- What it does: gives a small two-wheel robot its grip on smooth, dry floors and tables, and lets it turn on the spot.
- Rim it fits: a seat 48 mm in diameter and 21.4 mm wide, between two lips 53 mm in diameter and 1.8 mm wide.
- The axle runs 33 mm over the floor, which sets the outside diameter.
- A fixed deck edge lies 16 mm inboard of the wheel's middle plane.
- Load on one wheel: 14 N at worst. Drive torque: 0.08 N m at stall, which must not turn the tyre on its rim.
- It is fitted and replaced by hand, without glue.
- 4,000 a year, cheaply.

Grip without glue calls for a soft tyre that holds by its own tension, so it is compression moulded in natural rubber.

The bead bore is 46.4 mm, 3 % under the seat. Stall torque pulls with 0.08/0.024 = 3.3 N there; I estimate the grip at over 16 N, to be tested. The beads sit between the lips, and going on they stretch 14 % to pass them.

The tyre is hollow, with 2 mm of rubber under the tread grooves, so it stays soft and light. That hollow traps the mandrel: the beads must stretch from 23.2 to 30.2 mm radius, or 30 %, to come off. Corners of 5 mm radius inside let them slide.

At 26 mm wide it clears the deck edge by 3 mm. The crown is level over the middle 8 mm and falls away at 11°, which keeps contact near the middle plane and reduces scrub in turns. The tread is 0.8 mm deep, in 23 pitches, with a middle groove where the mould's two cups part.

The model, in FreeCAD:

```python
"""Tyre."""

import math
import FreeCAD as App
import Part
from FreeCAD import Vector

HUB_WIDTH = 25
RIM_RADIUS = 26.5
RIM_LIP = 1.8
SEAT_RADIUS = 24  # under the tyre's beads
TYRE_RADIUS = 33
TYRE_WIDTH = 26
CROWN_WIDTH = 11
CROWN_BLEND = 15
SHOULDER_ANGLE = 11  # degrees
SHOULDER_RADIUS = 2
TREAD_DEPTH = 0.8
TYRE_WALL = 2  # hollow
HOLLOW_CORNER = 5  # lets the tyre strip off its mandrel
BEAD_STRETCH = 0.8  # moulded 3 % under the seat and the lips: it grips with over 16 N, and the motor stalls at 3.3 N there
BEAD_RADIUS = 0.7
BLOCKS = 23
BLOCK_LENGTH = 6
INNER_ROW = (0.8, 5.3)  # from the middle plane
OUTER_ROW = (6.7, 11)
BLOCK_SLANT = 3
SIDES = (-1, 1)  # left, right


def crown(below, half, shoulder=0):
    """The section under the tread's surface, so far below the tops of its blocks: level in the middle, falling to each shoulder."""
    top = TYRE_RADIUS - below
    edge = top - (half - CROWN_WIDTH / 2) * math.tan(math.radians(SHOULDER_ANGLE))
    blend = CROWN_BLEND - below
    return [(edge, -half, shoulder), (top, -CROWN_WIDTH / 2, blend), (top, CROWN_WIDTH / 2, blend), (edge, half, shoulder)]


def ring(corners):
    """A section turned about Z, from its corners: radius, height, fillet."""
    # drawn on the -X side, which keeps the seam between two blocks
    points = [Vector(-x, 0, z) for x, z, _ in corners]
    arcs = []
    for i, point in enumerate(points):
        radius = corners[i][2]
        back = (points[i - 1] - point).normalize()
        ahead = (points[(i + 1) % len(points)] - point).normalize()
        angle = back.getAngle(ahead) / 2
        reach = radius / math.tan(angle)
        middle = point + (back + ahead).normalize() * (radius / math.sin(angle) - radius)
        arcs.append((point + back * reach, middle, point + ahead * reach))
    edges = []
    for i, (start, middle, end) in enumerate(arcs):
        edges.append(Part.LineSegment(arcs[i - 1][2], start).toShape())
        if corners[i][2] > 0:
            edges.append(Part.Arc(start, middle, end).toShape())
    return Part.Face(Part.Wire(edges)).revolve(Vector(0, 0, 0), Vector(0, 0, 1), 360)


half, lip = TYRE_WIDTH / 2, HUB_WIDTH / 2 - RIM_LIP
bead = SEAT_RADIUS - BEAD_STRETCH

# one pitch of the tread: a chevron between two square blocks
tops = ring(crown(0, half) + [(bead, half, 0), (bead, -half, 0)])
base = TYRE_RADIUS - TREAD_DEPTH - TYRE_WALL + 0.1
front, rear = -BLOCK_LENGTH / 2, BLOCK_LENGTH / 2
blocks = []
for row, slant in ((INNER_ROW, BLOCK_SLANT), (OUTER_ROW, 0)):
    for side in SIDES:
        outline = Part.makePolygon([
            Vector(base, front - slant, side * row[0]),
            Vector(base, rear - slant, side * row[0]),
            Vector(base, rear, side * row[1]),
            Vector(base, front, side * row[1]),
            Vector(base, front - slant, side * row[0]),
        ])
        block = Part.Face(outline).extrude(Vector(TYRE_RADIUS, 0, 0))
        blocks += tops.common(block).Solids

hollow_radius, hollow_half = TYRE_RADIUS - TREAD_DEPTH - TYRE_WALL, lip - TYRE_WALL
lip_radius = RIM_RADIUS - BEAD_STRETCH
carcass = ring(crown(TREAD_DEPTH, half, SHOULDER_RADIUS) + [
    (lip_radius, half, BEAD_RADIUS),
    (lip_radius, lip, 0),  # the beads sit behind the rim's lips
    (bead, lip, BEAD_RADIUS),
    (bead, hollow_half, BEAD_RADIUS),
    (hollow_radius, hollow_half, HOLLOW_CORNER),
    (hollow_radius, -hollow_half, HOLLOW_CORNER),
    (bead, -hollow_half, BEAD_RADIUS),
    (bead, -lip, BEAD_RADIUS),
    (lip_radius, -lip, 0),
    (lip_radius, -half, BEAD_RADIUS),
])

tread = [
    block.rotated(Vector(0, 0, 0), Vector(0, 0, 1), i * 360 / BLOCKS)
    for i in range(BLOCKS)
    for block in blocks
]
result = carcass.multiFuse(tread)
Part.show(result)
```
